- One of two front legs of a welded stand that carries a robot arm over a power source.
- Datum: the centre of the leg's foot, on a level steel plate.
- The leg's top meets the level underside of a plate 653 mm higher and 676 mm further back.
- The power source fills the space beside the leg, so the leg stays in one upright plane, within 30 mm either side of it.
- Loads: about 2 kN along the leg. The arm's peak torque of 738 N m also lifts the front feet with 338 N each, which bends the leg's top with 338 × 0.676 = 228 N m.
- A brace to the other front leg is welded to its inner side, 24 to 96 mm from the top along the axis.
- Cables run up the leg's upper front and need tying to it.
- 80 a year; welded and coated.

Loads along and across the leg suit a closed section, so it is S235 box section, 60 × 60 × 4 mm. Its 60 mm width just fills the permitted 30 mm either side.

The slope is atan(653 / 676) = 44°, and the length along the axis 940 mm. Both ends are sawn at the same 46° from square, so each lies flat on its level plate and can be welded all round. The two cuts are parallel, so one saw setting does both.

Five 18 mm holes, 47 mm apart, go through the upper front wall for cable ties. The first is 75 mm from the top along the axis, which is 44 mm from the sawn end of that wall. At that hole the moment is about 210 N m, which gives about 18 MPa, so the holes cost no needed strength.

Sawing and drilling need no special tools for 80 a year.

The model, in CadQuery:

```python
"""Front leg, laid along x: the origin is the centre of its foot, and its top is at +x."""

import math
import cadquery as cq

RAIL, RAIL_WALL, RAIL_R, RAIL_TOP = 60, 4, 8, 172
FRONT_LEG = (-540, 44)
LEG_PLATE_T = 8
LEG_TOP = 833
LEG_FOOT = RAIL_TOP + LEG_PLATE_T
sin, tan = (lambda a, f=f: f(math.radians(a)) for f in (math.sin, math.tan))

length = (LEG_TOP - LEG_FOOT) / sin(FRONT_LEG[1])
mitre = 90 - FRONT_LEG[1]
reach = RAIL * tan(mitre)


def bar(w, r):
    """A rounded square bar along x, long enough for both mitres."""
    return (
        cq.Workplane("YZ", origin=(-reach, 0, 0))
        .rect(w, w)
        .extrude(length + 2 * reach)
        .edges("|X")
        .fillet(r)
    )


# y points to the leg's upper front
mitred = (
    cq.Workplane("XY")
    .polyline([(-reach, RAIL), (length - reach, RAIL), (length + reach, -RAIL), (reach, -RAIL)])
    .close()
    .extrude(RAIL, both=True)
)
ties = [(length - 75 - 47 * k, 0) for k in range(5)]

result = (
    bar(RAIL, RAIL_R)
    .cut(bar(RAIL - 2 * RAIL_WALL, RAIL_R - RAIL_WALL))
    .intersect(mitred)
    .cut(
        cq.Workplane("XZ", origin=(0, RAIL / 2, 0))
        .pushPoints(ties)
        .circle(18 / 2)
        .extrude(RAIL_WALL + 0.5)
    )
)
```
